A robot's push handle slides out by 113 mm on two of these, at 38° to the floor. The datum is the end at the grip, an aluminium tube whose middle lies 17.5 mm beyond; distances run inward, with the handle stowed. A plastic guide with a channel of 16.4 × 26.2 mm reaches from 104.5 to 279.5 mm. An M5 stop screw crosses at 299.5 mm. A sprung ball from below marks both ends of travel, at 226.5 and 339.5 mm. A 5 mm thick locking pawl lies inside, from 8.5 to 215.5 mm, on a 4 mm pin at 104.5 mm, 2.5 mm under the middle. Its nose rises through the top, and a 4 mm spring presses it at 44.5 mm. A 6 mm magnet sits at 154.5 mm, 7 mm off the middle. Staff push or pull the grip level with 200 N, shared by both. Yearly: 1,600.

With the handle out, the grip stands 235 mm beyond the guide. Each rod takes 200 × sin 38° / 2 = 62 N across it, so 14.5 N m at the guide's end. There the pawl's slot leaves 19.5 × 16 mm of metal, which sees 17 MPa. Aluminium 6061 carries that many times over and welds to an aluminium grip.

The section, 25 × 16 mm, fills the channel with 0.4 mm of play in height, and standard flat bar is simply sawn to 349.5 mm.

From below, a 5.5 mm slot takes the pawl, under a 3 mm roof. The roof is open for 59.5 mm at the inner end, where the nose rises. Pockets for the spring, the magnet and the ball's two seats are cut from the same side, so one set-up does them all. A 2 mm bevel on the inner end runs up over the sprung ball if the handle is refitted with the ball in place. The M5 thread and the pin's hole are made in a jig.

CAD program (FreeCAD, mm):

```python
"""Handle rod. Its end at the grip lies at x = 44.5, and inward is -x; z points up from the rod's middle."""

import FreeCAD as App
import Part
from FreeCAD import Vector

GLUE_GAP = 0.1  # round the magnet, on the diameter
PLAY = 0.2
ROD_W = 25
ROD_H = 16
GRIP = 35
GRIP_S = 62
HANDLE_TRAVEL = 113
ROD_END_S = -305
STOP_S = -255
DETENT_S = -182
LOCK_PIN = (4, 24)
LOCK_PIN_PRESS = 0.02
LOCK_PIVOT = (-60, -2.5)
LOCK_BAR = (-6, 1)
LOCK_SLOT = (-175, 39, 5.5)
LOCK_ROOF = 5
LOCK_WINDOW = -115.5
LOCK_SPRING_S = 0
LOCK_SPRING = (4, 0.4, 6.5)
LOCK_SPRING_SEAT = 4.5
REED_S = -110
REED_Y = 7
REED_MAGNET = (6, 3)


def drill_across(x, z, d):
    """A hole's cylinder along y, through the rod's whole width."""
    return Part.makeCylinder(d / 2, ROD_W, Vector(x, -ROD_W / 2, z), Vector(0, 1, 0))


def drill_up(x, y, d, depth):
    """A hole's cylinder from the rod's underside."""
    return Part.makeCylinder(d / 2, depth, Vector(x, y, -ROD_H / 2))


def slot(start, end, width, top):
    """A slot with round ends, from the rod's underside up to top."""
    r, z = width / 2, -ROD_H / 2
    a, b = start + r, end - r
    wire = Part.Wire([
        Part.LineSegment(Vector(a, -r, z), Vector(b, -r, z)).toShape(),
        Part.Arc(Vector(b, -r, z), Vector(end, 0, z), Vector(b, r, z)).toShape(),
        Part.LineSegment(Vector(b, r, z), Vector(a, r, z)).toShape(),
        Part.Arc(Vector(a, r, z), Vector(start, 0, z), Vector(a, -r, z)).toShape(),
    ])
    return Part.Face(wire).extrude(Vector(0, 0, top - z))


def turned(profile):
    """A body of revolution about z from corners (r, z)."""
    points = [Vector(r, 0, z) for r, z in profile]
    face = Part.Face(Part.makePolygon(points + points[:1]))
    return face.revolve(Vector(0, 0, 0), Vector(0, 0, 1), 360)


DETENT_D, DETENT_PILOT, ROD_LEAD_IN = 3, (1, 2), 2
DETENT_SEATS = [DETENT_S - k * HANDLE_TRAVEL for k in (0, 1)]
LOCK_SPRING_Z = LOCK_BAR[1] - 1  # the floor of its notch in the pawl

start, end, width = LOCK_SLOT
rod_end = GRIP_S - GRIP / 2
side = [
    (ROD_END_S + ROD_LEAD_IN, -ROD_H / 2),
    (rod_end, -ROD_H / 2),
    (rod_end, ROD_H / 2),
    (ROD_END_S, ROD_H / 2),
    (ROD_END_S, -ROD_H / 2 + ROD_LEAD_IN),  # it runs up over the detent's ball
]
points = [Vector(x, -ROD_W / 2, z) for x, z in side]
rod = Part.Face(Part.makePolygon(points + points[:1])).extrude(Vector(0, ROD_W, 0))

rod = rod.cut(drill_across(STOP_S, 0, 5))  # M5 for the stop screw

# seats for the detent's ball
r, depth = DETENT_PILOT[0] / 2, DETENT_PILOT[1]
seat = turned([(0, 0), (DETENT_D / 2, 0), (r, DETENT_D / 2 - r), (r, depth), (0, depth + 0.6 * r)])
for s in DETENT_SEATS:
    rod = rod.cut(seat.translated(Vector(s, 0, -ROD_H / 2)))

for far, top in ((end, LOCK_ROOF), (LOCK_WINDOW, ROD_H / 2)):  # the pawl's slot and its nose's window
    rod = rod.cut(slot(start, far, width, top))

rod = rod.cut(drill_up(LOCK_SPRING_S, 0, LOCK_SPRING_SEAT, ROD_H / 2 + LOCK_SPRING_Z + LOCK_SPRING[2]))
rod = rod.cut(drill_up(REED_S, REED_Y, REED_MAGNET[0] + GLUE_GAP, REED_MAGNET[1] + PLAY))
rod = rod.cut(drill_across(LOCK_PIVOT[0], LOCK_PIVOT[1], LOCK_PIN[0] - LOCK_PIN_PRESS))

result = rod.removeSplitter()
Part.show(result)
```
